A short upright post lifts a theatre monitor above its folding arm. At its lower face, the datum, it turns on a 34 mm thrust washer, clamped by a central shoulder screw with an M12 thread 18 mm long, and carries an 8 mm stop pin, 21 mm deep, on a radius of 22 mm, on the left as one faces the screen. A tilt head 48 mm wide sits on top with two M6 screws, 28 mm apart from side to side and 4 mm off centre, away from the monitor; its hinge is 22 mm above the post. The monitor is 545 mm wide and 335 mm high, weighs 5.8 kg with its mount, hangs 80 mm in front of the post and reaches 181 mm below the hinge at its steepest tilt, where it must clear the arm. People pull it round by its edge with up to 50 N. The yearly need is 200.

Every interface lies on or near one axis, so the post is turned from 6061-T6 bar, drilled and powder coated. The foot's face and all the holes are masked, since a coat there would wear under the washer and close the pin's hole. At 200 a year bar stock needs no tooling.

The monitor sets the height. At 180 mm the hinge is at 202 mm, and the lower edge passes at least 202 − 181 = 21 mm above the post's foot.

The foot is 56 mm across, since the stop pin reaches out to a radius of 26 mm and needs metal round it. It keeps that size for 36 mm, deeper than the pin's hole. Above it the post is 48 mm, as wide as the tilt head.

Strength doesn't decide anything: 50 N at the monitor's top edge and the monitor's own weight give 50 × 370 + 57 × 80 = 23,000 N mm, about 2 MPa in the 48 mm section. Pulled against its stop by a side edge, 293 mm from the axis, the monitor puts 50 × 293 / 22 = 670 N on the pin, 4.5 mm below the foot. That presses on the hole's mouth with 670 / (8 × 21) × (4 + 6 × 4.5 / 21) = 21 MPa, and 6061-T6 yields at 240 MPa or more. The M12 thread is 22 mm deep, so the shoulder screw seats before it reaches the end.

The model, in CadQuery:

```python
"""Monitor post. The monitor lies toward -y."""

import cadquery as cq

PITCH = {6: 1, 12: 1.75}
TAP_DRILL = {6: 5, 12: 10.2}
PIN_FIT = 0.025


def bored(d, depth, core, end):
    """A cutter that rises from the origin: the finished bore, then its pilot drill and point."""
    point = 0.3
    return (
        cq.Workplane("XZ")
        .polyline([(0, 0), (d / 2, 0), (d / 2, depth), (core / 2, depth), (core / 2, end), (0, end + point * core)])
        .close()
        .revolve(360, (0, 0, 0), (0, 1, 0))
    )


def tapped(m, depth):
    return bored(m, depth, TAP_DRILL[m], depth + 3 * PITCH[m])


def doweled(d, depth):
    """Reamed under size, for a hardened pin to be pressed in."""
    return bored(d - PIN_FIT, depth, round(d - PIN_FIT - 0.2, 1), depth + 0.6)


ARM_STOP_R, ARM_STOP, ARM_STOP_IN = 22, 8, 21  # the stop pin's circle, its diameter and its depth
MAST_H = 180
MAST_SCREWS = ((-14, 4), (14, 4))

FOOT_R, FOOT_H = 28, 36
MAST_R = 24
LEAD = 1

result = (
    cq.Workplane("XZ")
    .moveTo(0, 0)
    .lineTo(FOOT_R - LEAD, 0)
    .lineTo(FOOT_R, LEAD)
    .lineTo(FOOT_R, FOOT_H - LEAD)
    .lineTo(FOOT_R - LEAD, FOOT_H)
    .lineTo(MAST_R, FOOT_H)
    .lineTo(MAST_R, MAST_H - LEAD)
    .lineTo(MAST_R - LEAD, MAST_H)
    .lineTo(0, MAST_H)
    .close()
    .revolve(360, (0, 0, 0), (0, 1, 0))
)

result = result.cut(tapped(12, 22))
result = result.cut(doweled(ARM_STOP, ARM_STOP_IN + 1).translate((-ARM_STOP_R, 0, 0)))

screw_hole = tapped(6, 15).rotate((0, 0, 0), (1, 0, 0), 180)
for x, y in MAST_SCREWS:
    result = result.cut(screw_hole.translate((x, y, MAST_H)))
```
